Each optical stack in a sorter starts with a ball slide on a deck. The slide's screw pattern doesn't suit the deck, and its micrometer sits too low for fingers. This part goes between them. Origin: the slide's middle, x along its travel.

- Slide above: 56 × 50. Its M3 screws come down at (±9, ±18) and reach 4.5 below its base.
- Deck below: M3 threads 6 deep at (±32.5, ±15).
- The micrometer's axis is 7 above the slide's base, and its knurl is 12.5 in diameter. Fingers need at least 5 between knurl and deck.
- Load: a 1.1 kg stack, and a hand resting with 20 N.
- The slide's seat must be flat, or its balls bind.
- 240 a year.

Two screw patterns and a height make this a plain plate, 74 × 44 × 5, milled from 6061 and painted.

Five millimetres does three jobs. It lifts the knurl to 5.75 above the deck. It takes the slide screws' 4.5 of thread, nine turns. And it lets an M3 cap head sink 3 deep, flush with the top, with 2 mm left under it.

The length follows from the deck screws. Their counterbores start 29.5 from the middle, just beyond the slide's end at 28, so the slide covers none of them. Outside them 1.5 mm of edge remains.

It is 6 narrower than the slide, which the screws at ±18 allow. The load is small and the plate lies flat on the deck, so bending doesn't matter.

Paint does. A coat is easily 0.05 thick and uneven, and painted all over, the plate would miss the flat seat that the slide needs. So both faces are milled flat to 0.02, and the underside and the middle 58 of the top are masked from paint. That is 1 past each end of the slide, so that no edge of paint gets under it. Only the sides and the last 8 at each end of the top are painted. The deck must be flat and bare under the plate too, or the screws pull the plate out of true. I ask the deck's designer for a patch of 76 × 46 under each plate, milled flat to 0.02 and masked from paint.

The model, in CadQuery:

```python
"""Adapter plate."""

import cadquery as cq

CLEARANCE = {2: 2.4, 3: 3.4, 4: 4.5, 5: 5.5, 6: 6.6}
COUNTERBORE = {2: 4.3, 3: 6, 4: 7.5, 5: 9.5, 6: 11}
SLIDE_THROUGH = ((-9, 9), (-18, 18))
ADAPTER = dict(size=(74, 44), t=5, screws=((-32.5, 32.5), (-15, 15)))


def pattern(xs, ys):
    return [(x, y) for x in xs for y in ys]


def adapter_plate(adapter, slide_holes):
    length, width = adapter["size"]
    t = adapter["t"]
    return (
        cq.Workplane("XY")
        .box(length, width, t, centered=(True, True, False))
        .edges("|Z")
        .fillet(1)
        # counterbored for M3 screws
        .copyWorkplane(cq.Workplane("XY", origin=(0, 0, t)))
        .pushPoints(pattern(*adapter["screws"]))
        .cboreHole(CLEARANCE[3], COUNTERBORE[3], 3)
        # tapped M3 through
        .copyWorkplane(cq.Workplane("XY", origin=(0, 0, t)))
        .pushPoints(pattern(*slide_holes))
        .hole(3)
    )


plate = adapter_plate(ADAPTER, SLIDE_THROUGH)  # both faces milled flat to 0.02; no paint on the underside, nor on the middle 58 of the top

result = plate
```
